- Presses a PTFE packing ring round a valve's stem, and can be tightened further as the packing wears.
- Datum: the valve's centre, measured outward along the stem.
- Packing: 15 mm bore, 20.9 mm outside, its top at 51.5 mm, in a 21 mm bore.
- Valve body: an M22 × 1 inside thread from 51.5 mm to the top face at 62.5 mm.
- Stem: 14.9 mm, turning a quarter turn; it needs guiding here.
- Lever: its underside is at 68 mm. Two tabs hang from it and sweep round the stem, their inner faces 17 mm from the axis.
- Allow 1 mm of take-up.
- An O-ring below keeps the water away. Plant-room air.
- 2,400 a year.

C360 brass suits this part: it machines freely, and the part stays dry. Sawing it from 24 mm hexagon bar leaves the spanner flats ready made, so the rest is turning, threading and reaming.

A plain nose, 20.7 mm across and 1.5 mm long, enters the 21 mm bore and pushes the packing squarely. The M22 × 1 thread follows, with a relief under the head.

The head's underside stands at 63.5 mm, 1 mm above the body's face. That gap is the take-up.

The head is only 3 mm thick, so its top is 1.5 mm below the lever. Its corners reach 13.9 mm from the axis and stay inside the sweeping tabs. The 15 mm reamed bore guides the stem.

The model, in FreeCAD:

```python
"""Large gland."""

import math

import FreeCAD as App
import Part
from FreeCAD import Vector

boss_top = 62.5
packing_top, gland_thread, gland_flats = 51.5, 22, 24
stem = 15
GLAND_PITCH = 1
GLAND_RELIEF = (1.5, 0.75)
GLAND_NOSE = 1.5
GLAND_TRAVEL = 1
GLAND_HEAD = 3

nose, r, head = (gland_thread - GLAND_PITCH - 0.3) / 2, gland_thread / 2, boss_top + GLAND_TRAVEL
start, end, root = packing_top + GLAND_NOSE, head - GLAND_RELIEF[0], r - GLAND_RELIEF[1]

profile = Part.makePolygon([
    Vector(x, 0, z)
    for x, z in [
        (0, packing_top), (nose, packing_top), (nose, start), (r, start + r - nose),
        (r, end), (root, end), (root, head), (0, head), (0, packing_top),
    ]
])
gland = Part.Face(profile).revolve(Vector(0, 0, 0), Vector(0, 0, 1), 360)

# A hexagon for a spanner, with flats facing +Y and -Y.
corner = gland_flats / 2 / math.cos(math.pi / 6)
points = [
    Vector(corner * math.cos(i * math.pi / 3), corner * math.sin(i * math.pi / 3), head)
    for i in range(6)
]
flats = Part.Face(Part.makePolygon(points + points[:1])).extrude(Vector(0, 0, GLAND_HEAD))

bore = Part.makeCylinder(stem / 2, head + GLAND_HEAD - packing_top + 2, Vector(0, 0, packing_top - 1))

result = gland.fuse(flats).cut(bore).removeSplitter()
Part.show(result)
```
